A small speaker sits beside each ear in the padded wing of a massage chair, behind a 50 mm hole in the foam. Something must cover the hole, let the sound through and look deliberate. 4,000 a year.

Looking at the padded face, with the hole's centre as origin, x forward and z up, the free area is a slanting field. Above, the pad's edge runs from (−51, 88) to (136, −8); its outer 15 mm is rounded. Below, a shoulder cushion that moves has its edge from (17, −116) to (122, −19). To the rear there is 100 mm. The surface is flat but soft. Heads and hair brush past, so nothing hard, and no more than 3 mm proud.

Acoustic felt passes sound and is soft against a head, and at 2 mm it stays within the height allowed. A steel-rule die cuts it in one stroke; the tool is cheap enough for 4,000 a year. Metal mesh would need a frame and has edges.

The hole only asks for a disc, but the field round it slants. So the outline is a swept four-cornered shape, about 204 mm long, whose upper edge falls toward the front much as the pad's edge does. Its corners are rounded at 8 to 20 mm, because sharp felt corners lift first.

At least 7 mm of felt remains all round the hole for adhesive tape. The front tip stays just clear of the shoulder cushion, so the cushion doesn't rub it loose.

The piece is flat and the same on both faces, so one cut shape serves both ears when turned over.

CAD program (CadQuery, mm):

```python
"""Speaker grille. x is forward and z up, as in the brief, but the origin is the chair's: the hole's centre is at x = 458, z = 1039."""

import math
import cadquery as cq

sin, cos = (lambda a, f=f: f(math.radians(a)) for f in (math.sin, math.cos))


def polar(at, r, angle):
    return at[0] + r * cos(angle), at[1] + r * sin(angle)


GRILLE_THICK, GRILLE = 2, [(392, 1100, 8), (428, 1036, 20), (490, 1006, 12), (560, 1016, 8)]
RIGHT = "XZ"  # sketches on it are side views, and its normal points out of the right side


def around(items):
    return zip([items[-1], *items[:-1]], items, [*items[1:], items[0]])


def belt(circles):
    """The outline of a band laid anticlockwise round circles (u, v, r)."""
    lean = lambda a, b: math.degrees(math.atan2(b[1] - a[1], b[0] - a[0]) - math.acos((a[2] - b[2]) / math.dist(a[:2], b[:2])))
    last = circles[-1]
    outline = cq.Workplane(RIGHT).moveTo(*polar(last, last[2], lean(last, circles[0])))
    for a, b, c in around(circles):
        arrive, leave = lean(a, b), lean(b, c)
        sweep = (leave - arrive) % 360
        outline = (
            outline.lineTo(*polar(b, b[2], arrive))
            .threePointArc(polar(b, b[2], arrive + sweep / 2), polar(b, b[2], leave))
        )
    return outline.close()


result = belt(GRILLE).extrude(GRILLE_THICK / 2, both=True)
```
